- Keeps a seat's spindle from being lifted out of its hub, and covers the bearing from below.
- The spindle is 40 mm across, with an M8 thread in the middle of its lower end. That end stands 0.2 mm below the lower bush's flange, which is 52 mm across.
- The cap turns with the spindle; the hub and bush stand still.
- The hub is 84 mm outside, and the cap may not stick out beyond it.
- Pull on the seat: up to 300 N upward.
- Seen and touched from below; shoes and mops may knock it.
- 120 a year.

A disc on the spindle's end does both jobs. It clamps against the steel spindle, so the 0.2 mm to the bush's flange stays free and the seat still turns.

The disc is 80 mm across. That covers the 52 mm flange fully and stays 2 mm inside the hub's edge. It is 6 mm thick, with a 3 mm chamfer round the lower rim for shoes and mops.

One countersunk M8 screw holds it, flush with the face: a 9 mm hole with a 90° countersink. The 300 N pull is only 8 MPa in the screw. The load on the disc is as small, so it is turned from aluminium 6061-T6, in two chuckings, and powder coated.

CAD program (CadQuery, mm):

```python
"""Hub cap. Keeps the spindle in the hub."""

import cadquery as cq

# Profile of (radius, z), turned about the z axis
result = (
    cq.Workplane("XZ")
    .polyline([(4.5, 0), (40, 0), (40, -3), (37, -6), (8.96, -6), (4.5, -1.54)])
    .close()
    .revolve(360, (0, 0, 0), (0, 1, 0))
)
```
